- Job: the last piece of a powder feeder's spout, which turns the falling product down into a machine's inlet.
- It is welded to a branch tube of 114 mm outside diameter and 2 mm wall. The branch runs down at 48° from the horizontal. Its end is mitred at 24°, and the mouth's axis must turn 42° further down, to plumb.
- Datum: the point where the two axes meet, 1,889 mm above the floor. The outlet must stay at least 1,750 mm above the floor.
- The feeder's screw, 100 mm across, turns at 310 rpm in the tube from which the branch leaves. Its rim is 108 mm up the branch from the datum, and no hand may reach it.
- A flexible sleeve for spouts of 100 to 125 mm goes over the free end and is held by a 20 mm strap.
- Product: food powder and granules; washed with water. No load but the sleeve.
- Yearly number: 300.

Carrying on in the branch's own tube, 114 x 2 mm polished 304, gives a bore without a step and suits the sleeve. Two equal tubes cut at the same angle match all round, so each cut takes half of the 42° turn: 21°. To match the branch's 24° here would turn the pair through 48°, 6° past plumb, and the mouth would lean back towards the feeder. The branch's designer is therefore asked to cut its end at 21° instead of 24°, with its axis as long as before.

The free end is sawn square. The length is 75 mm on the axis, and the grid settles it, as shown below. The mitre takes 57 x tan 21° = 22 mm off the short side, which leaves 53 mm of straight tube there for a 20 mm strap. The outlet lies level at 1,814 mm, above the limit.

An open mouth would be a hazard. With 50 mm of length, which is enough for the strap, a hand could reach the screw 108 mm from the outlet's near edge, where ISO 13857 asks for 850 mm behind an opening of this size. So a grid of 4 mm bars with 30 mm squares is welded into the free end. Such a grid must stand 120 mm from the screw. In a 75 mm mouth its upper face lies 71 mm below the datum, and its near edge is 108 + 71 x sin 48° - 55 x cos 48° = 124 mm from the screw; in a 50 mm mouth it would be 105.

The grid is cut in one piece from 4 mm plate, also 304. It has three bars each way, which leave 19 mm at the wall; two would leave 36 mm there, too wide for this distance. The four corners, too small to clean, stay solid.

Two saw cuts make the tube, with no bending tool. The joint is polished after welding, and the grid goes in last.

The model, in FreeCAD:

```python
"""Mouth. z = 0 is the outlet, and z runs up the axis to the branch; the brief's datum is at z = MOUTH_L.

SLOPE is the climb of the feeder's tube from the horizontal; the branch stands square to that tube.
"""

import FreeCAD as App
import Part
from FreeCAD import Vector

SLOPE = 42
TUBE_D = 114
TUBE_WALL = 2
TUBE_R, BORE_R = TUBE_D / 2, TUBE_D / 2 - TUBE_WALL
MOUTH_L = 75  # keeps the grid 120 from the screw
MITRE = SLOPE / 2  # the branch's end needs the same cut, for the pair to turn to plumb
BAR, GRID_HOLE = 4, 30  # the grid's bars, as thick as they are wide, and its squares


def ring(outer, inner, height):
    return Part.makeCylinder(outer / 2, height).cut(Part.makeCylinder(inner / 2, height))


length = MOUTH_L

waste = Part.makeBox(2 * TUBE_D, 2 * TUBE_D, 2 * TUBE_D, Vector(-TUBE_D, -TUBE_D, 0))
waste.rotate(Vector(0, 0, 0), Vector(0, 1, 0), MITRE)
waste.translate(Vector(0, 0, length))

grid = Part.makeCylinder(BORE_R + TUBE_WALL / 2, BAR)  # drawn into the wall, as welded
pitch = GRID_HOLE + BAR
squares = []
for column in (-1.5, -0.5, 0.5, 1.5):
    for row in (-1.5, -0.5, 0.5, 1.5):
        if abs(column) == abs(row) == 1.5:  # the four corners stay solid
            continue
        corner = Vector(column * pitch - GRID_HOLE / 2, row * pitch - GRID_HOLE / 2, 0)
        squares.append(Part.makeBox(GRID_HOLE, GRID_HOLE, BAR, corner))
grid = grid.cut(squares)

result = ring(TUBE_D, 2 * BORE_R, length + TUBE_R).cut(waste).fuse(grid).removeSplitter()
Part.show(result)
```
